This cover closes the underside of a small steering servo. Datum: centre of the underside, z up, x lengthwise.

- Case above: seam at z = 5.0, outline 23 x 12 mm, corners R0.9. Its lip, 22 x 11 mm outside, R0.5, hangs 0.6 mm below the seam, with a 3.8 mm gap at -x for the lead.
- Four 1.0 mm screws rise at (±10.1, ±4.6); heads 1.6 x 0.4 mm. Nothing may stand below z = 0.
- Motor, 3.2 g, axis x = 6.2: end face z = 2.4, 3.4 mm boss to 1.9, solder tags at y = ±3.2 to 1.1. It must not drop.
- Circuit board: underside z = 5.0, 9.8 mm wide, x = -10.4 to 1.8, notched round the screws. Keep it up; its wires loop beneath.
- Flat lead of three 1.2 mm cores, centred at z = 4.4, leaves at -x. A tug mustn't reach its solder.

Expect dust and damp. 200,000 a year.

Besides closing the case, the cover must hold up two parts and grip the lead, so it is a tray with supports moulded in. PA6 fills the thin ribs. Floor and walls are 0.9 mm, with 0.5 degree draft towards the open rim.

A rebate takes the case's lip with 0.12 mm of play across it, which makes a stepped path against dust. The corners of the base are notched 0.45 mm deep, so the 0.4 mm screw heads stay inside. The floor is raised over them to keep 0.9 mm under each head.

Two rests end 0.2 mm below the motor and stand either side of its boss. Four posts at the board's edges end 0.12 mm below it and leave the middle free for wires. They are tied to the side walls.

The lead's notch is 3.8 mm wide and 1.2 mm deep. A 0.25 mm rib across it squeezes the cores to 0.95 mm, so a tug is taken there.

The part in CadQuery (millimetres):

```python
"""Bottom cover."""

import math
import cadquery as cq

LENGTH, WIDTH = 23.0, 12.0
WALL = 0.9
DRAFT = 0.5
PLAY = 0.12  # across a slip fit; more than the 0.1 that a moulding strays
CORNER_R = 0.9
EDGE_R = 0.25
LOWER_SEAM = 5.0
SEAM_STEP = 0.05  # the bottom cover stands back by this much
LIP_W, LIP_H = 0.4, 0.6  # the case's dust lip
RIB_T = 0.6
ROOM_L, ROOM_W = LENGTH - 2 * WALL, WIDTH - 2 * WALL
DECK_TOP = 15.3  # top of a deck in the case above; the motor's upper end meets its underside
DECK_UNDER = DECK_TOP - WALL
SCREW_X, SCREW_Y, COLUMN_R = 10.1, 4.6, 1.05
SCREW_CLEAR_D = 1.1
HEAD_NOTCH_R, HEAD_SEAT = 1.0, 0.45  # the heads lie in notches at the corners of the base
HEAD_PAD_R = 1.5
STAGE_1 = (0.3, 7, 31, 20, 0.6, 1.47, 4.78)
STAGE_4 = (0.4, 7, 23, 25, 0.25, 1.87, 4.87)


def centres(stage):
    return stage[0] * (stage[1] + stage[2]) / 2


OUTPUT_X = -5.5
PIN_X = OUTPUT_X + centres(STAGE_4)
MOTOR_X = PIN_X + centres(STAGE_1)
GEAR_GAP = 0.2
MOTOR_L = 12.0
MOTOR_REST_PITCH, MOTOR_REST_L = 5.4, 3.0
BOARD_X1 = 1.8
BOARD_Z = LOWER_SEAM
LEDGE_X, LEDGE_Y, POST_W = -8.1, 4.3, 0.6
CORE_D = 1.2
NOTCH_W, PINCH, PINCH_L = 3.8, 0.25, 0.6
SCREW_PLACES = [(i * SCREW_X, j * SCREW_Y) for i in (-1, 1) for j in (-1, 1)]


def level(z, x=0.0):
    return cq.Workplane("XY", origin=(x, 0, z))


def lean(height):
    """How far a drafted face leans over this height."""
    return height * math.tan(math.radians(DRAFT))


def room_outline(z, inset=0.0, column_r=COLUMN_R):
    """The room inside the case walls, less a screw column in each corner."""
    r = column_r + inset
    x, y = ROOM_L / 2 - inset, ROOM_W / 2 - inset
    a, b = SCREW_X - r, SCREW_Y - r  # inner sides of the columns
    mx, my = SCREW_X - r * math.sqrt(0.5), SCREW_Y - r * math.sqrt(0.5)
    return (
        level(z)
        .moveTo(x, -b)
        .lineTo(x, b)
        .lineTo(SCREW_X, b)
        .threePointArc((mx, my), (a, SCREW_Y))
        .lineTo(a, y)
        .lineTo(-a, y)
        .lineTo(-a, SCREW_Y)
        .threePointArc((-mx, my), (-SCREW_X, b))
        .lineTo(-x, b)
        .lineTo(-x, -b)
        .lineTo(-SCREW_X, -b)
        .threePointArc((-mx, -my), (-a, -SCREW_Y))
        .lineTo(-a, -y)
        .lineTo(a, -y)
        .lineTo(a, -SCREW_Y)
        .threePointArc((mx, -my), (SCREW_X, -b))
        .close()
    )


pad_top = HEAD_SEAT + WALL
cover = (
    level(LOWER_SEAM)
    .placeSketch(
        cq.Sketch().rect(LENGTH - 2 * SEAM_STEP, WIDTH - 2 * SEAM_STEP).vertices().fillet(CORNER_R)
    )
    .extrude(-LOWER_SEAM, taper=DRAFT)
    .faces("<Z")
    .edges()
    .fillet(EDGE_R)
)

# Room, with thicker columns over the screw heads
room_column_r = COLUMN_R - 2 * SEAM_STEP
room_floor = room_outline(WALL, SEAM_STEP + lean(LOWER_SEAM - WALL), room_column_r)
room_mouth = room_outline(LOWER_SEAM, SEAM_STEP, room_column_r)
room = (
    cq.Workplane(obj=cq.Solid.makeLoft([room_floor.val(), room_mouth.val()], True))
    .faces("<Z")
    .edges()
    .fillet(EDGE_R)
)
pads = (
    level(WALL)
    .rect(LENGTH - WALL, WIDTH - WALL)
    .extrude(pad_top - WALL)
    .cut(room_outline(WALL, -LIP_W - 0.1, HEAD_PAD_R + LIP_W + 0.1).extrude(pad_top - WALL))
)
cover = cover.cut(room).union(pads)

# Two rests that keep the motor up in its pocket
cover = cover.union(
    level(WALL, MOTOR_X)
    .rarray(MOTOR_REST_PITCH, 1, 2, 1)
    .rect(RIB_T, MOTOR_REST_L)
    .extrude(DECK_UNDER - MOTOR_L - GEAR_GAP - WALL)
)

# Rebate for the middle case's lip, and the lead's notch with a rib that pinches it
cover = cover.cut(
    level(LOWER_SEAM - LIP_H - PLAY)
    .rect(ROOM_L + 2 * LIP_W + PLAY, ROOM_W + 2 * LIP_W + PLAY)
    .extrude(LIP_H + PLAY)
    .edges("|Z")
    .fillet(CORNER_R - LIP_W)
)
cover = cover.cut(
    level(LOWER_SEAM - CORE_D, -LENGTH / 2).box(4 * WALL, NOTCH_W, CORE_D, centered=(True, True, False))
)
cover = cover.union(
    level(LOWER_SEAM - CORE_D, SEAM_STEP - (LENGTH - WALL) / 2).box(
        PINCH_L, NOTCH_W, PINCH, centered=(True, True, False)
    )
)

# Four posts that keep the board in its seat, each tied to the wall below the rebate
for x in (LEDGE_X - POST_W / 2, BOARD_X1 - WALL):
    cover = cover.union(
        level(WALL, x)
        .rarray(1, 2 * LEDGE_Y + POST_W / 2, 1, 2)
        .rect(POST_W, POST_W)
        .extrude(BOARD_Z - PLAY - WALL)
    )
for x0, x1 in (
    (COLUMN_R / 2 - SCREW_X, LEDGE_X),
    (BOARD_X1 - WALL - POST_W / 2, BOARD_X1 - WALL + POST_W / 2),
):
    cover = cover.union(
        level(WALL, (x0 + x1) / 2)
        .rarray(1, 2 * LEDGE_Y + WALL, 1, 2)
        .rect(x1 - x0, WALL + POST_W / 2)
        .extrude(LOWER_SEAM - LIP_H - PLAY - WALL)
    )

# A notch in each corner of the base takes a screw's head
cover = cover.cut(
    level(0)
    .pushPoints([(x + math.copysign(WALL, x), y + math.copysign(WALL, y)) for x, y in SCREW_PLACES])
    .rect(2 * (HEAD_NOTCH_R + WALL), 2 * (HEAD_NOTCH_R + WALL))
    .extrude(HEAD_SEAT)
    .edges("|Z")
    .fillet(HEAD_NOTCH_R)
)
cover = cover.cut(level(0).pushPoints(SCREW_PLACES).circle(SCREW_CLEAR_D / 2).extrude(LOWER_SEAM))

result = cover
```
